Two of these cover the front of a laser chamber, one each side of a vertical jet. The jet is the origin; x runs outward, y to the rear.

- Neighbours at the same level: a panel edge at y = −22, a fixed shield at y = 10, and the opposite cover at x = 0.
- The nozzle's neck, 14 in diameter here, moves 8 each way in x and y.
- The nozzle also moves 8 up and down, and leans up to 3° in x and in y, which shifts the neck by 1.6 here. Its union nut, 24 in diameter, hangs 1.5 above the cover, and its cap, 32 in diameter, 10 above.
- Optics on upright bars pass down outside x = 72 and must be able to move 3 inward.
- Below is a support with an M3 thread at (33.5, −16).
- A 6 × 3 magnet at (50.5, −17), on the underside, must work a safety switch in front of it. The switch's rear edge is at y = −22.5, and its top is 2 below the magnet.
- The operator takes the cover out with nozzle and optics in place, and with as few screws as possible.
- Saline spray; 120 a year.

One screw has to be enough, so the neighbours do the rest. The plate fills the gap between front panel and rear shield with 0.2 at each edge and cannot turn about its screw.

It is 3 mm 6061 sheet, laser-cut and painted. With only a plain 3.4 hole and no countersink it has no top or bottom. Turned over, the same piece fits the other side.

The outer edge stops at x = 68. That leaves the optics 4 mm of inward travel, at the price of an open slot beside them.

The notch for the nozzle reaches 20.5 sideways and 16 forward. The upright neck needs 15 each way. The corner's 16 radius still clears it by 0.3 when it is moved fully in both directions, and lets through less light than a square corner.

Not every position clears. Moved fully and leaned the same way, the neck would run 1.9 into the corner. The union nut has a radius of 12, so it passes the notch only up to 4 forward, and only up to 1.9 when it is also 8 sideways. Beyond that it blocks the cover's way up, and the nozzle cannot come down more than 1.5. With the jet on the beams the nut stays within about 2 of the middle, and the cover comes out if the nozzle is up. The cover must rise 8.5, so a nozzle wound down by more than 1.5 puts its cap in the way. Wind the nozzle up to its stop before taking a cover out. Take both covers out before winding the nozzle further off the beams.

CAD program (CadQuery, mm):

```python
"""Light shield. The right front half; the left one is the same piece turned over.

The jet stands at x = 0, y = 52 here, so take 52 from y for the brief's values; z = 0 is the middle of the sheet.
"""

import cadquery as cq

CLEARANCE = {3: 3.4}
T = 3
FRONT, HALF, SHOULDER_Y = 30, 68, 62
HOLE_HALF, HOLE_Y, HOLE_CORNER = 20.5, (36, 82), 16
SCREW_X, SCREW_Y = 33.5, 36
SEAM = 0.2

hole = (
    cq.Workplane("XY", origin=(0, sum(HOLE_Y) / 2, 0))
    .rect(2 * HOLE_HALF, HOLE_Y[1] - HOLE_Y[0])
    .extrude(T, both=True)
    .edges("|Z")
    .fillet(HOLE_CORNER)
)

shield = (
    cq.Workplane("XY", origin=(SEAM, FRONT + SEAM, -T / 2))
    .box(HALF - SEAM, SHOULDER_Y - FRONT - 2 * SEAM, T, centered=False)
    .cut(hole)
    .faces(">Z")
    .workplane(origin=(SCREW_X, SCREW_Y, T / 2))
    .hole(CLEARANCE[3])
)

result = shield
```
